Ten soft tips on each piano-playing robot strike the keys and should land quietly, without slipping or marking them, so 500 are needed a year. Each goes on a round peg, 9 mm across and 6 mm long, at the end of a finger that is 13 mm across there, and may reach up to 15 mm beyond the peg's root; the white keys are 22.5 mm wide, a tip must touch only one, and it presses with 3 N, four times a second, for hours a day.

Soft, grippy and needed by the hundred: that is moulded rubber, with one simple cavity and a core for the bore.

The tip is 13 mm across, flush with the finger, and on the middle of a key it leaves 4.8 mm to each side. It is 13 mm long. The bore is 6 mm deep to match the peg, so 7 mm of solid rubber lies beyond the peg's end to soften the stroke.

The end is rounded with a 5.7 mm radius, almost a full dome. The finger can therefore meet the key at different angles without landing on an edge.

The bore is 9.1 mm at its mouth and 9.05 mm at its floor. That taper lets the core draw out and leaves a thin film for the adhesive that holds the tip. Round the peg the wall is just under 2 mm. The outside narrows by 0.2 mm in radius toward the end, again so that it leaves the mould.

The model, in CadQuery:

```python
"""Fingertip."""

import cadquery as cq

SLIP = 0.05
TIP_D = 13
TIP_PEG = 9

r = TIP_D / 2
profile = (
    cq.Sketch()
    .polygon(
        [
            (TIP_PEG / 2 + SLIP, 0),
            (r, 0),
            (r - 0.2, TIP_D),
            (0, TIP_D),
            (0, 6),
            (TIP_PEG / 2 + SLIP / 2, 6),
            (TIP_PEG / 2 + SLIP, 0),
        ]
    )
    .vertices(cq.selectors.NearestToPointSelector((r - 0.2, TIP_D, 0)))
    .fillet(r - 0.8)
    .reset()
)

result = cq.Workplane("XZ").placeSketch(profile).revolve(360, (0, 0, 0), (0, 1, 0))
```
